At the end of a robot's tool beam, this piece turns the mounting direction by 90° so that a tool changer faces sideways. From the beam's end face and axis, the 50 x 50 mm beam has four M6 threads 20 mm deep at ±11, ±11 mm and two 6 mm locating pins, one round and one diamond, at ±11 mm across, 10 mm proud. The changer's back lies 30 mm to the side and its axis 40 mm ahead; it has four M5 threads 10 mm deep at ±20 mm across and ±12 mm along, and takes 6 mm pins at ±26 mm along. A round cover of 68 mm diameter goes on the opposite side, centred on the changer's axis, with holes for M4 screws at ±14 mm across and ±24 mm along. A nut runner on the changer reacts with 80 N m about the changer's axis. Every gram hangs on the wrist. Quantity: 60 a year.

Two square faces with accurate pin holes are the job, so a plain block of 60 x 60 x 80 mm is milled from 6061 and drilled from four sides.

Long screws pass right through it. Four M6 x 90 go in from the far end, with heads 7 mm deep, and enter the beam by 17 mm. Four M5 x 60 cross from the back into the changer by 8 mm. No thread in the block carries the tool.

The pins take the nut runner's reaction: 80 N m / 52 mm = 1.5 kN each, 54 MPa in shear for a full round pin. The second is a diamond pin that bears across, so that the pair can't bind; its section of about 17 mm² sees 90 MPa, which is little for hardened steel. Their holes are reamed.

A slot, 12 mm wide and 42 mm long, runs through the middle from back to changer and saves about 77 g. It can't be wider, since only 1.7 mm is left to the M6 holes, nor much longer, with 2 mm to the changer's pin holes. The cover, on four M4 screws, closes the slot and the heads of the changer's screws against dirt.

The model, in CadQuery:

```python
"""Head block."""

import math
import cadquery as cq

PITCH = {3: 0.5, 4: 0.7, 5: 0.8, 6: 1.0, 8: 1.25, 10: 1.5, 12: 1.75, 16: 2.0}
CLEAR = {3: 3.4, 4: 4.5, 5: 5.5, 6: 6.6, 8: 9, 10: 11, 12: 13.5, 16: 17.5}
TAP_DRILL = {3: 2.5, 4: 3.3, 5: 4.2, 6: 5, 8: 6.8, 10: 8.5, 12: 10.2, 16: 14}
COUNTERBORE = {3: 6.5, 4: 8, 5: 10, 6: 11, 8: 15, 10: 20}
DRILL_POINT = 118
PORT = 11
HEAD = 60
HEAD_LENGTH = 80
COVER_SCREWS = (24, 14)
MASTER_HOLES = (20, 12)
TOOL_PIN = (6, 20)
MASTER_PINS = 26
HEAD_SLOT = (12, 30)


def drill(*steps):
    """A drill pointing down from the origin, with a (d, depth) for each step from the mouth to the tip."""
    points, top = [(0, 0)], 0
    for d, depth in steps:
        points += [(d / 2, -top), (d / 2, -depth)]
        top = depth
    tip = steps[-1][0] / 2 / math.tan(math.radians(DRILL_POINT / 2))
    points.append((0, -top - tip))
    return cq.Workplane("XZ").polyline(points).close().revolve(360, (0, 0), (0, 1)).val()


pin_drill = drill((TOOL_PIN[0], TOOL_PIN[1] / 2 + 1.5))
cover_drill = drill((4, 9), (TAP_DRILL[4], 9 + 3 * PITCH[4]))

# The faces that are drilled, each looking out of the block
top = cq.Workplane("XY", origin=(0, 0, HEAD_LENGTH))
bottom = cq.Workplane("YX")
cover_side = cq.Workplane("ZY", origin=(-HEAD / 2, 0, HEAD_LENGTH / 2))
master_side = cq.Workplane("YZ", origin=(HEAD / 2, 0, HEAD_LENGTH / 2))

block = (
    cq.Workplane("XY")
    .box(HEAD, HEAD, HEAD_LENGTH, centered=(True, True, False))
    .cut(
        cq.Workplane("YZ", origin=(0, 0, HEAD_LENGTH / 2))
        .slot2D(HEAD_SLOT[1] + HEAD_SLOT[0], HEAD_SLOT[0], 90)
        .extrude(HEAD / 2, both=True)
    )
)

# Head screws
block = (
    block.copyWorkplane(top)
    .rarray(2 * PORT, 2 * PORT, 2, 2)
    .cboreHole(CLEAR[6], COUNTERBORE[6], 7)
)

# Master screws
block = (
    block.copyWorkplane(cover_side)
    .rarray(2 * MASTER_HOLES[1], 2 * MASTER_HOLES[0], 2, 2)
    .cboreHole(CLEAR[5], COUNTERBORE[5], 8)
)

# Beam pins
block = (
    block.copyWorkplane(bottom)
    .pushPoints([(-PORT, 0), (PORT, 0)])
    .eachpoint(pin_drill, useLocalCoordinates=True, combine="cut")
)

# Master pins
block = (
    block.copyWorkplane(master_side)
    .pushPoints([(0, -MASTER_PINS), (0, MASTER_PINS)])
    .eachpoint(pin_drill, useLocalCoordinates=True, combine="cut")
)

# Cover screws
block = (
    block.copyWorkplane(cover_side)
    .rarray(2 * COVER_SCREWS[0], 2 * COVER_SCREWS[1], 2, 2)
    .eachpoint(cover_drill, useLocalCoordinates=True, combine="cut")
)

result = block
```
